- Top, front and rear skin of the low plinth under an outdoor charging post. It hides the steel foot and sheds rain.
- Datum: ground at the plinth's centre; x along its length, y to the rear, z up.
- Separate end caps are welded on at x = ±227.5. Their outline is 330 deep and 55 high, with top corners of R35.
- The skin lies flat on a steel support of 240 × 160, centred.
- The post's foot, 237 × 117, stands on it. Four M10 bolts at x = ±95, y = ±42 pass through into the support, and their full clamp load goes through the skin.
- Cables and fittings pass through the middle, from x = −65 to +71 and y = ±30.
- The front and rear edges reach the ground.
- 2,000 a year.

The skin curves in one direction only, so it needs no press tool. I cut 1.5 mm galvanised sheet by laser and roll the front and rear edges down. The outside radius is 35, to run into the end caps, and 20 mm of straight skirt remains down to the ground. The length is 455, so the sheet butts against both caps.

The bolts squeeze this sheet between foot and support, so it carries compression there and hardly any bending. Their holes are 11 for M10. Powder would creep under the clamp load and loosen the bolts, so that area is masked and stays bare zinc.

One opening of 144 × 70 takes everything in the middle. It reaches x = 72, which just clears the fitting at 71. Its corners are rounded to 12.

CAD program (CadQuery, mm):

```python
"""Base cover."""

import cadquery as cq

T = 1.5  # sheet of the enclosure
CLEAR = {3: 3.2, 4: 4.5, 5: 5.5, 10: 11}
BASE_W, BASE_D, BASE_H, BASE_R, BASE_EDGE_R = 465, 330, 55, 35, 5
COVER_W = BASE_W - 2 * BASE_EDGE_R  # between the two ends
BOLT_PITCH = (190, 84)  # close to the column's corners, which carry its bending
CONDUIT = (144, 70)  # opening over the site's conduit


def channel(length, width, height, wall, radius):
    """A folded channel along X, open at z = 0, with its web at z = height; radius is the inside one."""
    section = (
        cq.Workplane("XY")
        .box(length, width, height, centered=(True, True, False))
        .edges("|X and >Z")
        .fillet(radius + wall)
    )
    room = (
        cq.Workplane("XY")
        .box(length, width - 2 * wall, height - wall, centered=(True, True, False))
        .edges("|X and >Z")
        .fillet(radius)
    )
    return section.cut(room)


def base_holes():
    conduit = cq.Workplane("XY").rect(*CONDUIT).extrude(BASE_H).edges("|Z").fillet(12)
    bolts = cq.Workplane("XY").rarray(*BOLT_PITCH, 2, 2).circle(CLEAR[10] / 2).extrude(BASE_H)
    return conduit.union(bolts)


cover = channel(COVER_W, BASE_D, BASE_H, T, BASE_R - T).cut(base_holes())

result = cover
```
